One piece at the back of a quadcopter's roof has to hold two aerials. Measure from the craft's centre on the roof's upper face, tail toward +y, z up.

- Fixing points: M2 x 7 screws with 3.5 mm heads, through the 1.5 mm roof into posts at (±10, 24.5).
- Way down for the leads: between these posts the roof has a notch, from y = 13 to its rear edge at y = 27.4, 10 mm wide at first and 14 mm from y = 21 on. The video aerial's lead goes down through the notch, the receiver aerial's behind the roof.
- Video aerial: 2.8 g, on a 3.6 mm stem. Its axis leaves the roof at y = 19 and leans back 45 degrees. The stem's end sits 2 mm along that axis. Its lead and 2.6 mm plug go through first.
- Receiver aerial: a body 3 mm across and 13 mm long, lying along x at y = 33, z = 3, with its lead leaving downward from the middle. It must push in and pull out by hand.
- Both must survive tumbles on grass.
- Quantity: 3,000 a year.

Both aerials can be held by grip alone if the piece is elastic, so I mould it in TPU. The stem goes into a slanted tube, 6.1 mm outside, with a 3.4 mm bore that stretches over it for about 12.5 mm. The bore narrows to 2.6 mm at the step where the stem stops; the lead passes freely, and the plug stretches the soft bore a little on its way through. The mould halves cannot free a 45 degree bore, so a loose pin forms it and comes out with the piece. A gusset ties the tube to the base.

The receiver aerial snaps into two clips from behind. Their seats are 2.8 mm for the 3 mm body, behind a 1.4 mm throat with a flared entry. Between the clips a 7.6 mm gap lets the lead drop; its walls lean 3 degrees so the mould halves shut without scraping. The halves cannot free the seats and throats either, so a slide from each side forms them and draws out along x.

The base is 2.5 mm thick, 1.7 mm under the screw heads, which leaves 3.8 mm of thread in the posts.

The model, in CadQuery:

```python
"""Aerial holder."""

from math import cos, radians, sin, tan
import cadquery as cq

M2_CLEAR = 2.2
LEAD_IN = 0.3
SIDES = (1, -1)
REAR_POSTS = [(s * 10, 24.5) for s in SIDES]
DRAFT = 0.7
SEAT_T = 1.7
SEAT_D = 4.2
HOLDER_T, HOLDER_EAR, HOLDER_BLEND = 2.5, 3.2, 2
AERIAL_Y, AERIAL_LEAN = 19, 45  # where the aerial's axis leaves the top plate's face
TUBE_D, TUBE_L, RIDGE_W, RIDGE_H = 6.1, 14.8, 2.4, 3.6
GUSSET_W = 5.7
CLIP_SPAN, CLIP_D, CLIP_GRIP = 14.6, 6.2, 0.2
CLIP_GAP, CLIP_GAP_Y, SHUT_OFF = 7.6, 27.2, 3  # the gap at its foot; its walls lean as the mould's halves do where they shut on each other
CLIP_MOUTH, CLIP_THROAT, CLIP_FLARE = 1.4, 1.9, 30  # the mouth flares from this far behind the dipole's axis, by so many degrees a side
DIPOLE_Y, DIPOLE_Z = 33, 3
DIPOLE_BODY_D = 3
STEM_D, STEM_START, STEM_GRIP = 3.6, 2, 0.2
LEAD_BORE = 2.6  # passes the aerial's lead and plug; the stem stops on the step


def aerial_plane():
    """z along the video aerial, y toward the ground behind it, in the holder's frame."""
    return cq.Plane(origin=(0, AERIAL_Y, 0), xDir=(1, 0, 0), normal=(0, sin(radians(AERIAL_LEAN)), cos(radians(AERIAL_LEAN))))


def aerial_bore():
    """It grips the stem, without draft, between a lead-in and the step that the stem stops on."""
    r = (STEM_D - STEM_GRIP) / 2
    profile = [(0, -TUBE_D), (LEAD_BORE / 2, -TUBE_D), (LEAD_BORE / 2, STEM_START), (r, STEM_START), (r, TUBE_L - LEAD_IN), (r + LEAD_IN, TUBE_L), (0, TUBE_L)]
    return (
        cq.Workplane(aerial_plane())
        .transformed(rotate=(90, 0, 0))
        .polyline(profile)
        .close()
        .revolve(360, (0, 0), (0, 1))
    )


def clip_jaws():
    """What is cut out of each clip: the dipole's seat, a narrow throat and its lead-in."""
    reach = CLIP_D * 0.6
    half = [(0, CLIP_MOUTH / 2), (CLIP_THROAT, CLIP_MOUTH / 2), (reach, CLIP_MOUTH / 2 + (reach - CLIP_THROAT) * tan(radians(CLIP_FLARE)))]
    return (
        cq.Workplane("YZ", origin=(0, DIPOLE_Y, DIPOLE_Z))
        .circle((DIPOLE_BODY_D - CLIP_GRIP) / 2)
        .extrude(post_x, both=True)
        .polyline([(y, -z) for y, z in half] + half[::-1])
        .close()
        .extrude(post_x, both=True)
    )


def clip_gap(length):
    """The room between the clips and under the tube."""
    return (
        cq.Workplane("XY", origin=(0, CLIP_GAP_Y, 0))
        .rect(CLIP_GAP, length, centered=(True, False))
        .extrude(2 * TUBE_L, taper=SHUT_OFF)
    )


post_x, post_y = REAR_POSTS[0]
rear = post_y + HOLDER_EAR

# from the base up to the tube's axis
gusset = (
    cq.Workplane("XY", origin=(0, AERIAL_Y, 0))
    .rect(GUSSET_W, rear - AERIAL_Y, centered=(True, False))
    .extrude(TUBE_L, taper=DRAFT)
    .intersect(cq.Workplane(aerial_plane()).box(2 * TUBE_L, 2 * TUBE_L, 4 * TUBE_L, centered=(True, False, True)))
)

side = (
    cq.Sketch()
    .push([(DIPOLE_Y / 2, (HOLDER_T - CLIP_D) / 2)])
    .rect(DIPOLE_Y, CLIP_D + HOLDER_T)
    .reset()
    .push([(DIPOLE_Y, DIPOLE_Z)])
    .circle(CLIP_D / 2)
    .reset()
    .clean()
    .vertices(cq.selectors.NearestToPointSelector((DIPOLE_Y - CLIP_D / 2, HOLDER_T, 0)))
    .fillet(HOLDER_BLEND)
)

tube = (
    cq.Workplane(aerial_plane())
    .workplane(offset=-TUBE_D)
    .circle(TUBE_D / 2)
    .extrude(TUBE_L + TUBE_D)
    .moveTo(0, -RIDGE_H + RIDGE_W / 2)
    .circle(RIDGE_W / 2)
    .extrude(TUBE_L + TUBE_D)
    .intersect(cq.Workplane("XY", origin=(0, AERIAL_Y, 0)).box(4 * TUBE_L, 4 * TUBE_L, 2 * TUBE_L, centered=(True, True, False)))
)

holder = (
    cq.Workplane("XY")
    .moveTo(post_x, post_y - HOLDER_EAR)
    .threePointArc((post_x + HOLDER_EAR, post_y), (post_x, rear))
    .lineTo(CLIP_SPAN / 2 + HOLDER_BLEND, rear)
    .tangentArcPoint((-HOLDER_BLEND, HOLDER_BLEND))
    .lineTo(CLIP_SPAN / 2, DIPOLE_Y + CLIP_D)
    .lineTo(-CLIP_SPAN / 2, DIPOLE_Y + CLIP_D)
    .lineTo(-CLIP_SPAN / 2, rear + HOLDER_BLEND)
    .tangentArcPoint((-HOLDER_BLEND, -HOLDER_BLEND))
    .lineTo(-post_x, rear)
    .threePointArc((-post_x - HOLDER_EAR, post_y), (-post_x, post_y - HOLDER_EAR))
    .close()
    .extrude(DIPOLE_Z + CLIP_D, taper=DRAFT)
    .intersect(cq.Workplane("YZ").placeSketch(side).extrude(2 * post_x, both=True))
    .union(gusset)
    .cut(clip_gap(2 * CLIP_D))
    .union(tube)
    .cut(aerial_bore())
    .cut(clip_jaws())
)
holder = (
    holder.copyWorkplane(cq.Workplane("XY", origin=(0, 0, HOLDER_T)))
    .pushPoints(REAR_POSTS)
    .cboreHole(M2_CLEAR, SEAT_D, HOLDER_T - SEAT_T)
)

result = holder
```
